Two hollow aluminium posts on a cleanroom robot end in the open and need closing, so that they can be wiped and collect no dust. Each post is 75 x 35 mm outside with 6 mm walls. Measured down from its rim, an M3 set screw comes through one wide wall at 5 mm, 10 mm off centre, to hold whatever closes the post. An M5 screw enters through the middle of one narrow wall at 9 mm, and its tip may stand 1 mm inside. The only load is a hand or cloth catching the edge. That makes 50 a year.

A lid with a plug does the job. The 3 mm lid matches the post's 75 x 35 outline, so no ledge catches the cloth. The plug is 62.8 x 22.8 mm, which leaves 0.1 mm a side in the 63 x 23 opening, and its corners are rounded by 2 mm.

It reaches 9 mm down, so the set screw at 5 mm presses on solid metal. The M5 tip would foul the plug's end, so a 14 mm cutter takes a scallop 1.4 mm deep there. Both ends get one, and the cap fits either way round.

Milling from 6061 suits 50 pieces and needs no tool of its own. The lid can be coated like the post.

CAD program (build123d, mm):

```python
"""Post cap."""

from build123d import *

POST = (75, 35, 6)
POST_CAP = 3
CUT = Mode.SUBTRACT
ON_BASE = (Align.CENTER, Align.CENTER, Align.MIN)


def grid(width, height):
    return sorted({(i * width / 2, j * height / 2) for i in (-1, 1) for j in (-1, 1)})


def outline(*corners):
    """A sketch through corners (x, y) or (x, y, radius)."""
    if sum(a[0] * b[1] - a[1] * b[0] for a, b in zip(corners, corners[1:] + corners[:1])) < 0:
        corners = corners[::-1]
    with BuildSketch() as sketch:
        Polygon(*(c[:2] for c in corners), align=None)
        for x, y, radius in (c for c in corners if len(c) > 2 and c[2]):
            fillet(sketch.vertices().sort_by_distance((x, y, 0))[0], radius)
    return sketch.sketch


def oblong(x0, x1, y0, y1, radius=0):
    return outline((x0, y0, radius), (x1, y0, radius), (x1, y1, radius), (x0, y1, radius))


def prism(sketch, z0, z1, place=Pos(), mode=Mode.ADD, taper=0):
    extrude(place * Pos(0, 0, z0) * sketch, amount=z1 - z0, taper=taper, mode=mode)


def disc(d, z0, z1, *places, mode=Mode.ADD):
    with Locations(*(places or [Pos()])), Locations((0, 0, min(z0, z1))):
        Cylinder(d / 2, abs(z1 - z0), align=ON_BASE, mode=mode)


def post_plan(inset, radius=0):
    return oblong(inset - POST[0] / 2, POST[0] / 2 - inset, inset - POST[1] / 2, POST[1] / 2 - inset, radius)


with BuildPart() as part:
    prism(post_plan(0, 1), 0, POST_CAP)
    prism(post_plan(POST[2] + 0.1, 2), -9, 0)
    disc(14, -9, 0, *grid(POST[0] - 1, 0), mode=CUT)  # clears the tip of the M5 screw

result = part.part
```
